This housing is the elbow and forearm of a robot arm. Datum: the forearm axis is x; the elbow axis runs along y at x = 0, z = 35.

- Elbow reducer: seat at y = −58, pilot 176, sixteen M8 on 198, body 28 mm deep, in oil.
- Elbow motor: face at y = 70, pilot 110, four M8 on 130. Its gear passes a 30 × 40 × 7 lip seal.
- Three wrist motors at the rear, pilot 70, four M5 on 90: at x = −150 for z = 87.5 and 0, at x = −130 for z = −87.5. The outer two slide ±2 mm to tension belts.
- Nested shafts on the x axis, 32 mm outside; rear bearing 52 × 7 at x = −93.
- Wrist: face at x = 385, spigot 116, eight M6 on 140, 6 mm dowel.
- Equipment deck: four M8 at z = 148, 10 kg.
- Cable clamps: M8 at x = 165 and 225 (y = 12, z = 88), and one in the side at x = −112, z = 102.
- Mastering gauge: its bar sits on a pad at y = −74.5, with an M5 at x = 0, z = −107 between two 4 mm dowels.

The elbow peaks at 1,200 N·m. Belts must be reachable. We need 1,500 yearly.

One casting holds five drive interfaces in line, which a bolted assembly would have to align joint by joint. It is A356, sand cast on its side with two cores: one for the belt chamber and forearm, one for the reducer's pocket. It is then milled from five sides and painted.

Walls are 8 mm, and 12 mm behind the wrist motors, where M5 threads need depth. The forearm narrows to a 136 mm tube. Even the full 1,200 N·m gives only 12 MPa there (section modulus 97 cm³), so the thin wall is enough. The spot faces of the two cable clamps on the roof are 30 mm across, enough for the clamps' 24 mm feet. At 44 mm, the one at x = 165 would cut the sloping roof down to about 3 mm; at 30 mm, about 5 mm is left.

The step for the lowest motor is cast, so its pad stays as thin as the rest. A floor closes the elbow's oil room against the dry belts, and a separate bulkhead carries the shafts' bearing. The lip seal's seat opens toward the motor, so the seal can be renewed with only that motor off. The motor takes the elbow's brake with it and opens the oil room, so the forearm must be propped and the oil drained first. A 30 × 90 mm window in the side gives access to the belts.

The model, in build123d:

```python
"""Arm housing."""

import functools
import math
from collections import namedtuple
from build123d import *

WAYS = {"+X": (1, 0, 0), "-X": (-1, 0, 0), "+Y": (0, 1, 0), "-Y": (0, -1, 0), "+Z": (0, 0, 1), "-Z": (0, 0, -1)}
FLIP = Rot(180, 0, 0)


def facing(way, x=0, y=0, z=0):
    """A place whose z axis points that way."""
    return Plane((x, y, z), x_dir=WAYS["+Y" if "X" in way else "+X"], z_dir=WAYS[way]).location


def up(z):
    return Pos(0, 0, z)


def spin(angle):
    return Rot(0, 0, angle)


def polar(radius, angle):
    return radius * math.cos(math.radians(angle)), radius * math.sin(math.radians(angle))


def ring(at, circle, count, first=0):
    """Places spaced evenly on a pitch circle."""
    return [at * Pos(*polar(circle / 2, first + 360 * k / count)) for k in range(count)]


def grid(at, xs, ys):
    return [at * Pos(x, y) for x in xs for y in ys]


def steps(z, *lands):
    """The (radius, z) outline of lands (diameter, z at its end) that follow each other from z."""
    points = []
    for d, end in lands:
        points += [(d / 2, z), (d / 2, end)]
        z = end
    return points


Flat = namedtuple("Flat", "at width height corner above")  # a milled face, and how much stands over it
Bore = namedtuple("Bore", "at lands cored sealed", defaults=(None,))  # lands: (diameter, depth); cored: its diameter before machining; sealed: the diameter that a seal enters
Tapped = namedtuple("Tapped", "places size depth through fine", defaults=(False, None))  # fine: its pitch, if not the coarse one
Drilled = namedtuple("Drilled", "places d depth")
Gallery = namedtuple("Gallery", "places d depth")  # an oil way that ends in the drill's point
Reamed = namedtuple("Reamed", "places d depth")
Sunk = namedtuple("Sunk", "places d above")  # a counterbore or spot face whose floor is at the place
Notch = namedtuple("Notch", "places")  # the 90 degree reference notch that a gauge pin drops into
PITCH = {3: 0.5, 4: 0.7, 5: 0.8, 6: 1, 8: 1.25, 10: 1.5, 12: 1.75}
Plug = namedtuple("Plug", "thread pitch length")
OIL_PLUG = Plug(14, 1.5, 10)
BAR_PIN, WRIST_PIN, PIN_DEPTH = 4, 6, 6  # the small dowels
LEAD_IN = 0.4  # chamfer on seats and shaft ends
Chamfer = namedtuple("Chamfer", "width length angle")  # angle: of the whole cone
EDGE_BREAK, SEAL_LEAD_IN = Chamfer(LEAD_IN, LEAD_IN, 90), Chamfer(0.75, 1.3, 60)  # the second leads the lip seal into its bore
RUN_OUT = 3  # pitches drilled beyond a blind thread
STOCK = 3  # on the machined faces of castings
DRAFT, END_DRAFT = 2, 1.1


def disc_face(at, d, above=STOCK):
    return Flat(at, d, d, d / 2, above)


def plug_holes(places, plug, depth, through=False):
    return Tapped(places, plug.thread, depth, through, plug.pitch)


def pitch_of(cut):
    return cut.fine or PITCH[cut.size]


def pin_holes(places, d):
    return Reamed(places, d, PIN_DEPTH + 0.5)


NOTCH = 4
GAUGE_OFF = 15
BAR_WIDTH = 18
BAR_HEIGHT = 10
BAR_SCREW = Pos(41, 0)
BAR_DOWELS, BAR_FEET = grid(BAR_SCREW, (-8, 8), (0,)), grid(BAR_SCREW, (-6, 6), (0,))  # two dowels locate the gauge bar, on a pad of two cast bosses


def under_bar(bar, places):
    return [bar * place * up(-BAR_HEIGHT) for place in places]


def bar_seat(bar):
    middle = under_bar(bar, [BAR_SCREW])
    return [Flat(*middle, 44, 28, 11, STOCK), Tapped(middle, 5, 11.5), pin_holes(under_bar(bar, BAR_DOWELS), BAR_PIN)]


ELBOW_DROP = 35
LIMITS = {"A1": (-185, 185), "A2": (-155, 35), "A3": (-130, 154), "A4": (-350, 350), "A5": (-130, 130), "A6": (-350, 350)}
Motor = namedtuple("Motor", "side length plate pilot circle screw hole shaft reach key plug")
ELBOW_MOTOR = Motor(122, 195, 12, 110, 130, 8, 9, 24, 50, 8, 23)  # IEC 60072 flange FF130
WRIST_MOTOR = Motor(82, 182, 9, 70, 90, 5, 5.5, 14, 30, 5, 17)
MOTOR_SLOT = 4  # a wrist motor slides this far on its slotted flange, to take its belt and tension it
MOTOR_SHIFT = {"A4": MOTOR_SLOT, "A5": MOTOR_SLOT, "A6": 0}
Cycloid = namedtuple("Cycloid", "flange pilot carrier spigot length front seat circle out_circle screw pinion hub pin_circle pins")  # pins: the angles of dowel holes in the case
SMALL = Cycloid(216, 176, 146, 64, 65, 19, 37, 198, 92, 8, 20, 36, 116, (0,))
CASE_SCREWS = 16
BEARINGS = {"6900": (10, 22, 6), "6700": (10, 15, 4), "6304": (20, 52, 15), "6704": (20, 27, 4), "6804": (20, 32, 7), "3806": (30, 42, 10), "6808": (40, 52, 7),
            "6810": (50, 65, 7), "63801": (12, 21, 7)}
ELBOW_SEAL = (30, 40, 7)
LINK_FACE = -95  # y of the elbow reducer's output face
NOTCH_Y, NOTCH_R = {"A2": -101, "A3": -89.5}, {"A2": 153, "A3": 183}  # the pads on the link's inner face
BAR_Y = {axis: y + GAUGE_OFF - BAR_HEIGHT for axis, y in NOTCH_Y.items()}
MOTOR_PITCH = 87.5
REAR_X, REAR_STEP = -150, 20
A4_PAD = Flat(facing("-X", REAR_X + REAR_STEP, 0, -100), 160, 114, 25, REAR_STEP + STOCK)
ARM_FRONT, COLLAR_R = 385, 78
ARM_ROWS = [
    (REAR_X - STOCK, -136, 133, -47, 47, 1, 1), (-100, -137, 131, -50, 49, 1, 1), (-40, -134, 127, -55, 51, 0.9, 0.9), (40, -119, 120, -59, 53, 0.7, 0.7),
    (120, -101, 100, -62, 56, 0.4, 0.4), (200, -86, 80, -65, 63, 0.15, 0.15), (290, -72, 69, -67, 67, 0, 0), (375, -68, 68, -68, 68, 0, 0),
]
ARM_WALL, REAR_WALL = 8, 12
A3_OUT = facing("-Y", 0, LINK_FACE, ELBOW_DROP)
A3_FREE = sum(LIMITS["A3"]) / 2  # middle of the arc that the link never reaches, up from forward
A3_CASE = A3_OUT * spin(A3_FREE + 180 / CASE_SCREWS)
A3_MOTOR = facing("-Y", 0, 70, ELBOW_DROP) * spin(-90)
A3_SUMP = SMALL.length - SMALL.seat + 2
A3_SEAL_Z = 88
A3_SEAL_SEAT = A3_MOTOR * up(A3_SEAL_Z) * FLIP  # open to the motor's side, from where the seal is renewed
WRIST_MOTORS = {"A4": facing("+X", REAR_X + REAR_STEP, 0, -MOTOR_PITCH), "A5": facing("+X", REAR_X, 0, MOTOR_PITCH), "A6": facing("+X", REAR_X)}
REAR_BEARING_X = -93  # the rear face of the long shafts' bearing, clear of the elbow's oil room
REAR_SEAT = facing("-X", REAR_BEARING_X)
RETAINER, RETAINER_SCREWS = (48, 67), ring(Pos(), 60.5, 3)
HATCH = facing("+Y", -120, 54, 17)  # the motor belts are laid on and gauged through this window
HATCH_SIZE, HATCH_SCREWS = (54, 118), grid(Pos(), (-20, 20), (-52, 52))
ARM_NOSE = facing("+X", ARM_FRONT)
WRIST_SPIGOT, WRIST_CIRCLE = 116, 140
WRIST_DOWEL = Pos(0, WRIST_CIRCLE / 2)  # clocks the wrist, and with it A4's notch, on the arm
DECK_Z, HOLDER_PAD_Z = 148, 88
DECK_POSTS = (-112, 110)
DECK_SCREWS = grid(up(DECK_Z), DECK_POSTS, (-8, 14))
ARM_HOLDERS = [Pos(x, 12, HOLDER_PAD_Z) for x in (165, 225)]
SIDE_HOLDER = facing("+Y", -112, 60, 102) * spin(90)
A3_BAR = facing("-Y", 0, BAR_Y["A3"], ELBOW_DROP - NOTCH_R["A3"]) * spin(90)
ARM_PORT = A3_OUT * spin(A3_FREE + 360 / CASE_SCREWS) * facing("+X", 128, 0, 1 - SMALL.length)  # turned up to fill and down to drain
ARM_CUTS = [
    disc_face(A3_OUT * up(-SMALL.seat), SMALL.flange + 10),
    disc_face(A3_OUT * up(-SMALL.seat - A3_SUMP), SMALL.pilot - 10),
    Bore(A3_OUT * up(-SMALL.seat), [(SMALL.pilot, A3_SUMP)], SMALL.pilot - 2 * STOCK),
    Tapped(ring(A3_CASE * up(-SMALL.seat), SMALL.circle, CASE_SCREWS), 8, 17.5),
    *bar_seat(A3_BAR),
    disc_face(A3_MOTOR * FLIP, 176, 9),
    Bore(A3_MOTOR * FLIP, [(ELBOW_MOTOR.pilot, 6)], ELBOW_MOTOR.pilot - 2 * STOCK),
    Tapped(ring(A3_MOTOR * FLIP, ELBOW_MOTOR.circle, 4, 45), 8, 16),
    disc_face(A3_SEAL_SEAT, ELBOW_SEAL[1] + 12),
    Bore(A3_SEAL_SEAT, [ELBOW_SEAL[1:], (ELBOW_SEAL[0] + 4, 11)], 0, ELBOW_SEAL[1]),
    Flat(facing("-X", REAR_X, 0, 45), 130, 220, 25, STOCK),
    A4_PAD,
    *[Bore(at * FLIP, [(WRIST_MOTOR.pilot + MOTOR_SHIFT[axis], REAR_WALL + 1)], WRIST_MOTOR.pilot - 2 * STOCK) for axis, at in WRIST_MOTORS.items()],
    Tapped([place for at in WRIST_MOTORS.values() for place in ring(at * FLIP, WRIST_MOTOR.circle, 4, 45)], 5, REAR_WALL + 3),
    Flat(HATCH, *[side + 10 for side in HATCH_SIZE], 11, STOCK),
    Flat(HATCH * up(-16), 30, 90, 11, 16),
    Tapped([HATCH * place for place in HATCH_SCREWS], 4, 7.5),
    disc_face(ARM_NOSE, 2 * COLLAR_R + 12),
    Bore(ARM_NOSE, [(WRIST_SPIGOT, 6)], WRIST_SPIGOT - 2 * STOCK),
    Tapped(ring(ARM_NOSE, WRIST_CIRCLE, 8, 22.5), 6, 13),
    pin_holes([ARM_NOSE * WRIST_DOWEL], WRIST_PIN),
    *[Flat(Pos(x, 5, DECK_Z), 50, 130, 25, STOCK) for x in DECK_POSTS],
    Sunk(ARM_HOLDERS, 30, 8),  # no wider, as the rear one cuts into the sloping roof
    Tapped(DECK_SCREWS, 8, 16),
    Tapped(ARM_HOLDERS, 8, 24, True),
]
REAR_SEAT_CUTS = [disc_face(REAR_SEAT, RETAINER[1] + 1, 16), Bore(REAR_SEAT, [(BEARINGS["6808"][1] + 0.01, BEARINGS["6808"][2]), (44, 12)], 42)]
TOOLING = Drilled([facing("-Y", x, -60, z) for x, z in ((-45, -116), (45, -101), (DECK_POSTS[1], 122))], 9, 120)  # through solid pillars, for the fixture's bolts
COLLAR_FLATS = 149  # for the jaws
ARM_JIG_HOLES = [Tapped([REAR_SEAT * place for place in RETAINER_SCREWS], 3, 7), Tapped([SIDE_HOLDER], 8, 11), plug_holes([ARM_PORT], OIL_PLUG, 34), Gallery([ARM_PORT], 12.5, 54)]


def revolved(points, at=Pos(), corner=0):
    """A solid of revolution through (radius, z) points."""
    with BuildPart() as solid:
        with BuildSketch(Plane.XZ) as half:
            with BuildLine():
                Polyline(*points, close=True)
            make_face()
            if corner:
                fillet([vertex for vertex in half.vertices() if vertex.X > 0], corner)
        revolve(axis=Axis.Z)
    return at * solid.part


def rod(at, z, *lands):
    """A stepped round bar."""
    return revolved([(0, z), *steps(z, *lands), (0, lands[-1][1])], at)


def boss(at, d, depth, above=STOCK):
    """A round cast pad that widens with the draft below its face."""
    return revolved([(0, above), (d / 2, above), (d / 2 + (depth + above) * math.tan(math.radians(DRAFT)), -depth), (0, -depth)], at)


def drill_point(d, angle=140):
    return d / 2 * math.tan(math.radians(90 - angle / 2))


def bore_lands(bore):
    """Diameter, start, depth and lead-in of each land; one without a seal behind a narrow shoulder has none."""
    return [(d, top, depth, SEAL_LEAD_IN if d == bore.sealed else EDGE_BREAK if wider - d >= 20 else Chamfer(0, 0, 0))
            for (wider, top), (d, depth) in zip([(math.inf, 0), *bore.lands], bore.lands)]


def cutters(cut):
    """The metal that one machined feature takes away."""
    if isinstance(cut, Flat):
        with BuildPart() as layer:
            with BuildSketch():
                Circle(cut.corner) if cut.width == cut.height == 2 * cut.corner else RectangleRounded(cut.width, cut.height, cut.corner - 0.01)
            extrude(amount=cut.above + 1)
        return [cut.at * layer.part]
    if isinstance(cut, Bore):
        points = [(0, 0)]
        for d, top, depth, lead_in in bore_lands(cut):
            points += [(d / 2 + lead_in.width, -top), (d / 2, -top - lead_in.length), (d / 2, -depth)]
        return [revolved([*dict.fromkeys(points), (0, -depth)], cut.at)]
    if isinstance(cut, Sunk):
        tool = rod(Pos(), 0, (cut.d, cut.above + 1))
    elif isinstance(cut, Tapped) and not cut.through:
        core, floor = cut.size - pitch_of(cut), -cut.depth - RUN_OUT * pitch_of(cut)
        tool = revolved([(0, 0), *steps(0, (cut.size, -cut.depth), (core, floor)), (0, floor - drill_point(core))])
    elif isinstance(cut, Notch):
        tool = revolved([(0, 0.5), (NOTCH / 2 + 0.5, 0.5), (0, -NOTCH / 2)])
    elif isinstance(cut, Gallery):
        tool = revolved([(0, 0), *steps(0, (cut.d, -cut.depth)), (0, -cut.depth - drill_point(cut.d, 118))])
    elif isinstance(cut, Reamed):
        tool = revolved([(0, 0), *steps(0, (cut.d, -cut.depth), (cut.d - 0.2, -cut.depth - 1)), (0, -cut.depth - 1 - drill_point(cut.d - 0.2))])
    else:
        tool = rod(Pos(), 0, (cut[1], -cut.depth))
    return [place * tool for place in cut.places]


def machine(cuts):
    """Takes the listed faces, bores and holes out of the part that is being built."""
    for cut in cuts:
        add(cutters(cut), mode=Mode.SUBTRACT, clean=False)


def section(x, y0, y1, z0, z1, full0, full1, parting):
    """The outline across x: widest at the parting, from where both halves lean in by the draft."""
    middle, half, edges = (y0 + y1) / 2, (y1 - y0) / 2, []
    for high, full in ((z1 - parting, full1), (z0 - parting, full0)):
        arm, corner = 0.4 + 0.47 * full, 0.785 + 0.2 * full
        lean = min(full * math.tan(math.radians(DRAFT)) * abs(high) / half, 0.1)
        quarter = [(1, 0), (1 - lean * arm, arm), (corner - lean, corner), (arm - lean, 1)]
        poles = [*quarter, (0, 1), *[(-u, v) for u, v in quarter[::-1]]]
        points = [(x, middle + half * u, parting + high * v) for u, v in poles]
        edges += [Edge.make_bezier(*points[:5]), Edge.make_bezier(*points[4:])]
    return Wire(edges)


def even(rows, count):
    """Rows at even steps, on curves that pass through the given ones and never overshoot them."""
    spans = [math.hypot(b[0] - a[0], max(abs(v - u) for u, v in zip(a[1:5], b[1:5]))) for a, b in zip(rows, rows[1:])]
    rates = [[(v - u) / h for u, v in zip(a, b)] for a, b, h in zip(rows, rows[1:], spans)]
    slopes = [rates[0], *([2 * p * q / (p + q) if p * q > 0 else 0 for p, q in zip(a, b)] for a, b in zip(rates, rates[1:])), rates[-1]]
    out = []
    for i in range(count):
        s, k = i * sum(spans) / (count - 1), 0
        while k < len(spans) - 1 and s > spans[k]:
            s, k = s - spans[k], k + 1
        t, h = s / spans[k], spans[k]
        out.append([(1 + 2 * t) * (1 - t) ** 2 * a + t * (1 - t) ** 2 * h * p + t * t * (3 - 2 * t) * b + t * t * (t - 1) * h * q
                    for a, b, p, q in zip(rows[k], rows[k + 1], slopes[k], slopes[k + 1])])
    return out


def lofted(rows, at, parting=0, count=14):
    return Solid.make_loft([at * section(*row, parting) for row in even(rows, count)])


def inset(rows, wall):
    return [(x, y0 + wall, y1 - wall, z0 + wall, z1 - wall, *full) for x, y0, y1, z0, z1, *full in rows]


def rib(x, z, width, height, y0, y1):
    """A cast block across the parting at y = 0, with draft to both sides."""
    with BuildPart() as block:
        with BuildSketch(Plane.XZ) as outline:
            with Locations((x, z)):
                RectangleRounded(width, height, 2.5)
        extrude(outline.sketch, amount=-y0, taper=DRAFT)
        extrude(outline.sketch, amount=-y1, taper=DRAFT)
    return block.part


def ridge(at):
    """What is taken off an end face to give it draft: it falls away along y on both sides of the parting."""
    with BuildPart() as wedge:
        with BuildSketch(Plane.YZ):
            half, fall = polar(260, -END_DRAFT)
            Polygon((-half, fall), (0, 0), (half, fall), (half, 10), (-half, 10), align=None)
        extrude(amount=half, both=True)
    return at * wedge.part


@functools.cache
def arm_skin():
    with BuildPart() as skin:
        add(lofted(ARM_ROWS, Plane.XZ))
        seat, rim = -LINK_FACE - SMALL.seat, SMALL.flange / 2
        add(revolved([(0, seat + STOCK), (rim, seat + STOCK), (rim + 2, 0), (rim, -16), (96, -40), (82, -58), (80, -COLLAR_R - 1), (0, -COLLAR_R - 1)], facing("-Y", z=ELBOW_DROP)))
        add(revolved([(0, -40), (62, -40), (COLLAR_R - 3, -22), (COLLAR_R, -16), (COLLAR_R, STOCK), (0, STOCK)], ARM_NOSE) & Box(4 * ARM_FRONT, COLLAR_FLATS, 4 * COLLAR_R, mode=Mode.PRIVATE))
        for x in DECK_POSTS:
            add(rib(x, DECK_Z + STOCK - 35, 28, 70, -22, 28))
        add(boss(SIDE_HOLDER, 28, 19, 0))
        add([boss(foot, BAR_WIDTH, 54) for foot in under_bar(A3_BAR, BAR_FEET)])
        with BuildSketch(Plane(HATCH * up(STOCK))):
            RectangleRounded(*HATCH_SIZE, 7)
        extrude(amount=-14, taper=-DRAFT)
        add(rib(195, HOLDER_PAD_Z - 17, 104, 40, -12, 34))
        add([ridge(end * up(STOCK) * spin(90)) for end in (ARM_NOSE, facing("-X", REAR_X))], mode=Mode.SUBTRACT)
        with BuildSketch(Plane.XZ):  # the step to A4's motor pad is cast, which keeps that wall as thin as the rest
            with Locations((A4_PAD.at.position.X - STOCK, A4_PAD.at.position.Z + A4_PAD.height / 2 - STOCK)):
                RectangleRounded(2 * REAR_STEP, A4_PAD.height, 4, align=Align.MAX)
        extrude(amount=A4_PAD.width / 2, both=True, taper=-END_DRAFT, mode=Mode.SUBTRACT)
    return skin.part


@functools.cache
def arm_room():
    """Belt chamber, elbow and forearm tube, with the bearing's bulkhead and the pads left standing; the reducer's pocket."""
    rows = [(REAR_X + REAR_WALL, *ARM_ROWS[0][1:]), *ARM_ROWS[1:-1], (352, *ARM_ROWS[-1][1:])]
    seat = A3_OUT * up(-SMALL.seat)
    with BuildPart() as room:
        add(lofted(inset(rows, ARM_WALL), Plane.XZ))
        add(rod(seat, 0, (SMALL.flange - 2, -A3_SUMP - 9)), mode=Mode.SUBTRACT)
        add(boss(A3_SEAL_SEAT, ELBOW_SEAL[1] + 8, 2), mode=Mode.SUBTRACT)
        add([rod(A3_MOTOR, 0, (156, 24)), rod(ARM_PORT, 5, (23, -30)), *[rod(place, 0, (24, -TOOLING.depth)) for place in TOOLING.places[:2]]], mode=Mode.SUBTRACT)
        with Locations((REAR_X, 0, -100)):
            Box(2 * (REAR_STEP + REAR_WALL), 120, 124, mode=Mode.SUBTRACT)
        with Locations((REAR_BEARING_X + 6, 0, 0)):
            Box(12 + 2 * STOCK, 140, 76, mode=Mode.SUBTRACT)
        add(rod(REAR_SEAT, 20, (42, -34)))  # leaves 7 mm of wall to the oil room
        add([rod(at, -REAR_STEP - 5 if axis == "A4" else -5, (WRIST_MOTOR.pilot - 2 * STOCK, REAR_WALL + 2)) for axis, at in WRIST_MOTORS.items()])
        add(rod(A3_MOTOR, -11, (ELBOW_MOTOR.pilot - 2 * STOCK, 26)))
        add(rod(ARM_NOSE, 5, (WRIST_SPIGOT - 2 * STOCK, -40)))
    return room.part, rod(seat, 5, (SMALL.pilot - 2 * STOCK, STOCK - A3_SUMP))


with BuildPart() as arm:
    add(arm_skin())
    add(arm_room(), mode=Mode.SUBTRACT)
    machine([TOOLING, *ARM_CUTS, *REAR_SEAT_CUTS, *ARM_JIG_HOLES])

result = arm.part
```
